The robot's 4.2 kg battery sits on a steel pan that is screwed up from below. Above it 6 mm of air remains to the cast roof, and tolerances of pack, pan and casting all end up in that gap. Fill it so that the pack cannot rattle over door sills: it should be pressed onto its pan with at least 40 N.

Datum is the centre of the pack's top, which measures 142 x 218 mm, x across and y forward. Keep clear of the battery socket and its screw bosses, at x 50 to 64 and y 23 to 65, and of four bosses of 8 mm diameter under the roof, at x ±50, y 82 and 104. The pack is changed from below now and then, and your part should come out with it. It is dry in there. One per robot, 3,000 a year.

Something soft has to absorb the tolerances, so this is a foam pad, die-cut from sheet and glued to the pack, with which it comes out.

It is 9 mm thick and gets pressed to 6, by a third of its height. If the gap is a millimetre larger than drawn, 2 mm of squeeze remains.

The area is 86 x 160 mm. At x = 43 the edge stays 7 mm from the socket and about 3 mm from the bosses, so the pad can lie centred and either way round. Over 13,760 mm², 40 N asks only 2.9 kPa; the foam's grade must give at least that at 2 mm of squeeze, 22% of its thickness, so that the larger gap gets its 40 N too, which a sample has to show. The corners have a 5 mm radius.

CAD program (OpenSCAD, mm):

```openscad
// Battery pad.

$fn = 96;

PAD = [86, 160];
PAD_R = 5;
PAD_T = 9;  // foam, pressed to 6 over the battery

module oblong(size, r) {
    offset(r = r)
        square([size[0] - 2 * r, size[1] - 2 * r], center = true);
}

linear_extrude(height = PAD_T)
    oblong(PAD, PAD_R);
```
